- Job: one of six supports that hold a 4 m rail level on a welded stand, so that a saw's bridge can run along it.
- Below: the stand's top plate, 203 mm wide and 19 mm thick, uneven after welding.
- Above: the rail's flat foot, 178 mm wide.
- Two M16 bolts tie foot to top plate at each support. They stand 64 mm to either side of the centre, across the rail, and must pass freely.
- The gap between rail and stand must be at least 40 mm, for washing out grit.
- Load: up to 13.4 kN from the bridge, plus the pull of the bolts.
- All six supports of a stand must finish in one plane.
- 720 a year.

Six small faces can be ground level by a shop that can't machine a 4 m stand. So each support is a plain block, welded on first and ground with its five neighbours afterwards.

It is sawn from 101.6 mm S235 bar, square in plan and 50.8 mm high. That meets the 40 mm washing gap and keeps the weld at the foot well away from the ground face.

The bolts pass beside the block: its side is 50.8 mm from the centre and an M16 shank begins at 56 mm, leaving about 5 mm. No hole interrupts the ground face. A 6 mm fillet would reach 56.8 mm and foul the bolts, so weld only the two sides that face the rail's ends. The seams by the bolts are sealed before painting.

If one block took the whole 13.4 kN, the pressure would be 13400 / 101.6² = 1.3 MPa. Even 100 kN of bolt pull would add only 10 MPa, so size is set by bolt spacing and a steady seat.

CAD program (CadQuery, mm):

```python
"""Rail pad."""

import cadquery as cq

PAD_W, PAD_H = 101.6, 50.8


# The six pads of a stand are ground in one plane after welding
result = cq.Workplane("XY").box(PAD_W, PAD_W, PAD_H, centered=(True, True, False))
```
